A drone's electrical hub has a 276 mm round opening in its flat top plate, and a vertical filler tube rises through the centre. Design the part that closes the gap between them against rain and fertiliser dust, yet lifts off upward for service. Heights are from the plate's upper face. The tube is 120 mm in diameter up to 49 mm, then narrows to 118 mm; the rim of its cap comes down to 62 mm. Sealing on the tube is by an O-ring of 119 mm bore and 4 mm cord, and on the plate by a foam gasket pressed to 1 mm. Eight M3 threads are equally spaced on a 296 mm circle, and hatches begin 169 mm from the axis. The part carries no load; 25 are needed a year.

With 25 a year and no load, a sintered PA12 shell suits this double-curved shape and needs no tool. Its foot is a flat ring, 3 mm thick and 280 to 308 mm across, which covers the gasket and stays clear of the hatches. From there a wall about 2 mm thick rises, and the roof climbs toward the tube, so water runs outward.

The neck has a 122 mm bore, 1 mm clear of the tube all round. Its O-ring groove is centred 45 mm above the foot, so 46 mm above the plate, where the tube still has its full 120 mm. The groove's radius of 63.2 mm leaves 3.2 mm for the 4 mm cord, a squeeze of a fifth.

Sintered nylon shrinks with some scatter, and over a 296 mm circle that shifts the holes. The eight screw holes are therefore radial slots, 4.4 x 3.4 mm.

The model, in build123d:

```python
"""Hub cover. z = 0 is the underside of its foot, 1 mm above the plate's upper face."""

import math
from build123d import *

ARM_COUNT = 8
HUB_OPENING = 276
COVER_SCREW_RADIUS, COVER_SLOT = 148, 4.4  # radial slots take up the scatter of the sintered cover's shrinkage
RING_GROOVE = (63.2, 4.8)
TUBE_WAY = 61
RING_Z = (5, 45)  # the second is the middle of the O-ring's groove in the cover's neck; the first is not used here
EAR_THICK = 3
CLEAR = {3: 3.4, 4: 4.5, 5: 5.5, 6: 6.6, 8: 8.4}
CUT = Mode.SUBTRACT


def polar(radius, angle, about=(0, 0)):
    return about[0] + radius * math.cos(math.radians(angle)), about[1] + radius * math.sin(math.radians(angle))


def circle_of(diameter, count, start=0):
    return [polar(diameter / 2, start + 360 * k / count) for k in range(count)]


def outline(*corners):
    """A sketch through corners (x, y), or (x, y, radius) where they are rounded."""
    with BuildSketch() as sketch:
        Polygon(*[corner[:2] for corner in corners], align=None)
        for x, y, *radius in corners:
            if radius:
                fillet(sketch.vertices().sort_by_distance((x, y, 0))[0], *radius)
    return sketch.sketch


COVER_SCREWS = circle_of(2 * COVER_SCREW_RADIUS, ARM_COUNT)


def ring_groove(z):
    """Down the bore that the filler tube passes, round an O-ring's groove."""
    radius, width = RING_GROOVE
    return (TUBE_WAY, z + width / 2), (radius, z + width / 2), (radius, z - width / 2), (TUBE_WAY, z - width / 2)


COVER_FOOT = (HUB_OPENING / 2 + 2, HUB_OPENING / 2 + 16)

(foot, rim), neck, z = COVER_FOOT, TUBE_WAY + 4.5, RING_Z[1]
with BuildPart() as cover:
    revolve(Plane.XZ * outline((foot, 0), (rim, 0), (rim, EAR_THICK), (foot + 2, EAR_THICK), (foot - 2, 26, 22), (neck, z - 3, 5), (neck, z + 5), (TUBE_WAY, z + 5),
                               *ring_groove(z), (TUBE_WAY, z - 4), (TUBE_WAY + 1, z - 5), (foot - 3.7, 24.3, 20)), Axis.Z)
    with BuildSketch(), PolarLocations(COVER_SCREW_RADIUS, len(COVER_SCREWS)):
        SlotOverall(COVER_SLOT, CLEAR[3])
    extrude(amount=EAR_THICK, mode=CUT)

result = cover.part
```
